A high-voltage switch has a glass-fibre tube as its rotor, snapped round by a spring operator. This piece joins the tube to the operator's steel hub.

- Tube: 64 bore, 76 outside. Its front end is the datum.
- Hub: a 20 mm square with its corners turned to 24.5, reaching 17.5 into the tube. The last 1.5 is chamfered.
- The finished switch slides onto the hub at assembly, so that joint stays loose lengthwise.
- The tube is free for 129 behind its front end; the first contact blade crosses it there.
- Torque: 46 N m from the spring. Each throw ends in a hard stop that takes up to 27 J, with shocks several times the spring's torque.
- Dry SF6 gas, no service for life.
- 480 a year.

The hard spot is the square. About 16 mm of its length bears, on flats only 7 either side of centre, so 46 N m gives roughly 46 000 / 1070 = 43 MPa at their edges. The stop multiplies that. Aluminium 7075-T6 bears over 400 MPa, nearly ten times the steady load; common 6061, at about 275, leaves only six. Steel would do, but adds mass to a part that must start and stop fast.

I turn it to 63.9, a glue fit in the tube, and broach a 20.1 square right through.

It is 36 long. Glue over that length sees only 0.2 MPa from the spring, but a joint that can never be inspected gets a second path: an 8 mm pin across tube and plug. The pin sits 26 from the front, so it passes 4.5 behind the hub's end and does not stop it sliding in.

CAD program (CadQuery, mm):

```python
"""Rotor plug."""

import cadquery as cq

DOWEL_GRIP = 0.02  # dowel holes are reamed so much under size
SQUARE_HOLE = (17.1, 17.1, 1.5)
HUB_SQUARE = 20
HUB_SOCKET = (HUB_SQUARE + 0.1, HUB_SQUARE + 0.1, SQUARE_HOLE[2])
ROTOR_D = 76
ROTOR_BORE = 64
PLUG_L = 36
PLUG_PIN = 26

width, height, corner = HUB_SOCKET
socket = cq.Workplane("XY").rect(width, height).extrude(PLUG_L).edges("|Z").fillet(corner)

dowel_hole = (
    cq.Workplane("YZ")
    .center(0, PLUG_PIN)
    .circle((8 - DOWEL_GRIP) / 2)
    .extrude(ROTOR_D, both=True)
)

plug = (
    cq.Workplane("XY")
    .circle((ROTOR_BORE - 0.1) / 2)
    .extrude(PLUG_L)
    .faces("<Z or >Z")
    .edges()
    .chamfer(1)
    .cut(socket)
    .cut(dowel_hole)
)

result = plug
```
